This shaft carries and turns one end of a cable drum at up to 48 rpm: 29.4 kN acts at 417 mm, measured along the axis from the column's centre plane towards the drum, with 1,950 N·m of driving torque and 3,000 when braking, both doubled in the drive's lowest gear. Along it sit taper roller bearings of 100 mm bore (−182 to −150 and 190 to 222 mm), a 101 mm bore spacer tube between them (−150 to 190), ground to the length that gives their preload, 100 mm bore sleeves outside the bearings (−235 to −182 and 222 to 275), a keyed 50 mm drive plate (275 to 325), a pintle whose 47 mm deep socket starts at 325 and is held by one central M20 bolt, and a gearbox's keyed hollow shaft (−515 to −235), against whose end a washer with four M8 screws on a 70 mm circle draws sleeves and bearings tight. We need 30 a year.

Everything that seats on this shaft has a 100 mm bore, so it can be one straight bar with no shoulders; the sleeves and the spacer set the positions. It is sawn from ground 42CrMo4 bar. The bearing cones need a press fit, so the bar keeps its 100.02 mm there and is ground down to 99.96 mm elsewhere, where parts slide on.

Bending under the drum-side bearing is 29.4 kN × 0.211 m = 6.2 kN·m, or 63 MPa, reversed every turn.

Braking in the lowest gear puts 120 kN on the keys at 50 mm radius. The gearbox has room for one 160 mm key. In the 50 mm drive plate a single key would bear at about 400 MPa, so there are two, opposite each other.

The shaft ends at −511 mm, 4 mm short of the washer, so the screws tighten the stack and not the washer on the shaft. The other end, at 372 mm, seats in the bottom of the pintle's socket. Both ends taper slightly for assembly.

CAD program (build123d, mm):

```python
"""Drive spindle."""

import math
from build123d import *

LEFT, RIGHT = -1, 1
SIDES = (LEFT, RIGHT)
PITCH = {4: 0.7, 5: 0.8, 6: 1, 8: 1.25, 10: 1.5, 12: 1.75, 14: 1.5, 16: 2, 18: 1, 20: 2.5, 48: 1.5}  # coarse, but fine for M14, M18 and M48
KEYS = {22: (6, 6, 3.5), 28: (8, 7, 4), 38: (10, 8, 5), 45: (14, 9, 5.5), 54: (16, 10, 6), 100: (28, 16, 10)}  # DIN 6885: shaft: width, height, seat depth


def circle_of(pcd, count=4, first=45, at=(0, 0)):
    return [(at[0] + pcd / 2 * math.cos(a), at[1] + pcd / 2 * math.sin(a)) for a in (math.radians(first + k * 360 / count) for k in range(count))]


BOX_ENDS = {LEFT: (-125, 200), RIGHT: (-185, 225)}
SPINDLE_D, SPINDLE_BEARING, SPINDLE_SINK = 100, (100, 150, 32), 3  # 32020
SPINDLE_SHANK, SPINDLE_SEAT = SPINDLE_D - 0.04, SPINDLE_D + 0.02  # f6 where hubs and sleeves slide on; m6 under the cones, to which the bar is bought ground
SPINDLE_LEAD_IN = (0.4, 2)  # deep and long
SLEEVE_L = 53
END_WASHER_GAP = 4
CONE_SEAT = SPINDLE_SINK + SPINDLE_BEARING[2]
SOCKET = 47
ARM_T = 50
ARM_AT, ARM_KEY_SEAT = BOX_ENDS[RIGHT][1] - SPINDLE_SINK + SLEEVE_L, ARM_T + KEYS[SPINDLE_D][0]
PINTLE_AT = {LEFT: BOX_ENDS[LEFT][1] - SPINDLE_SINK + SLEEVE_L, RIGHT: ARM_AT + ARM_T}
SLEEVE_END = {side: BOX_ENDS[side][0] + SPINDLE_SINK - SLEEVE_L for side in SIDES}
HOLLOW_L = 280
GEAR_KEY_L = 160
GEAR_KEY_AT = -380
WASHER_AT = {LEFT: SLEEVE_END[LEFT], RIGHT: SLEEVE_END[RIGHT] - HOLLOW_L}
SPINDLE_ENDS = {side: (WASHER_AT[side] + END_WASHER_GAP, PINTLE_AT[side] + SOCKET) for side in SIDES}
ENCODER_SCREWS = circle_of(70)
UP, DOWN = Location(), Rot(180, 0, 0)
HANG = (Align.CENTER, Align.CENTER, Align.MAX)
CUT = Mode.SUBTRACT


def holes(d, points, depth, face=UP):
    """Holes that go into the open part from a face."""
    with Locations(*[face * Pos(*p) for p in points]):
        Cylinder(d / 2, depth, align=HANG, mode=CUT)


def tapped(d, points, depth, face=UP):
    holes(d, points, depth, face)
    holes(d - PITCH[d], points, depth + 3 * PITCH[d], face)


def half_section(corners, lead=0.5):
    """The section of a turned piece from (diameter, z) corners, anticlockwise; square outside corners get a lead-in."""
    points, outline = [Vector(d / 2, z) for d, z in corners], []
    for before, here, after in zip(points[-1:] + points, points, points[1:] + points[:1]):
        a, b = here - before, after - here
        if lead and here.X > 0 and a.normalized().cross(b.normalized()).Z > 0.99 and min(a.length, b.length) >= 2 * lead + 0.5:
            outline += [here - a.normalized() * lead, here + b.normalized() * lead]
        else:
            outline.append(here)
    return Plane.XZ * Face(Wire.make_polygon(outline))


def key_outline(d, length, z):
    """A round-ended key's plan on the floor of its seat, toward +x."""
    return Plane.YZ.offset(d / 2 - KEYS[d][2]) * Pos(0, z) * Face(Wire([
        Edge.make_line((w := KEYS[d][0] / 2, w - length / 2), (w, length / 2 - w)), Edge.make_three_point_arc((w, length / 2 - w), (0, length / 2), (-w, length / 2 - w)),
        Edge.make_line((-w, length / 2 - w), (-w, w - length / 2)), Edge.make_three_point_arc((-w, w - length / 2), (0, -length / 2), (w, w - length / 2))]))


def key_seat(d, length, z, way=1):
    extrude(Rot(0, 0, 90 - 90 * way) * key_outline(d, length, z), KEYS[d][1], dir=(way, 0, 0), mode=CUT)


side = RIGHT

(back, nose), tip, taper = SPINDLE_ENDS[side], SPINDLE_SHANK - 2 * SPINDLE_LEAD_IN[0], SPINDLE_LEAD_IN[1]
seats = [(d, z) for start in (BOX_ENDS[side][0] + SPINDLE_SINK, BOX_ENDS[side][1] - CONE_SEAT) for end in [start + SPINDLE_BEARING[2]]
         for d, z in ((SPINDLE_SHANK, start), (SPINDLE_SEAT, start), (SPINDLE_SEAT, end), (SPINDLE_SHANK, end))]
with BuildPart() as p:
    revolve(half_section([(0, back), (tip, back), (SPINDLE_SHANK, back + taper), *seats, (SPINDLE_SHANK, nose - taper), (tip, nose), (0, nose)], 0), Axis.Z)
    tapped(20, [(0, 0)], 42, Pos(0, 0, nose))
    if side == LEFT:
        tapped(20, [(0, 0)], 42, Pos(0, 0, back) * DOWN)
    else:
        tapped(8, ENCODER_SCREWS, 20, Pos(0, 0, back) * DOWN)
        key_seat(SPINDLE_D, GEAR_KEY_L, GEAR_KEY_AT)
        for way in (1, -1):
            key_seat(SPINDLE_D, ARM_KEY_SEAT, ARM_AT + ARM_T / 2, way)

result = p.part
```
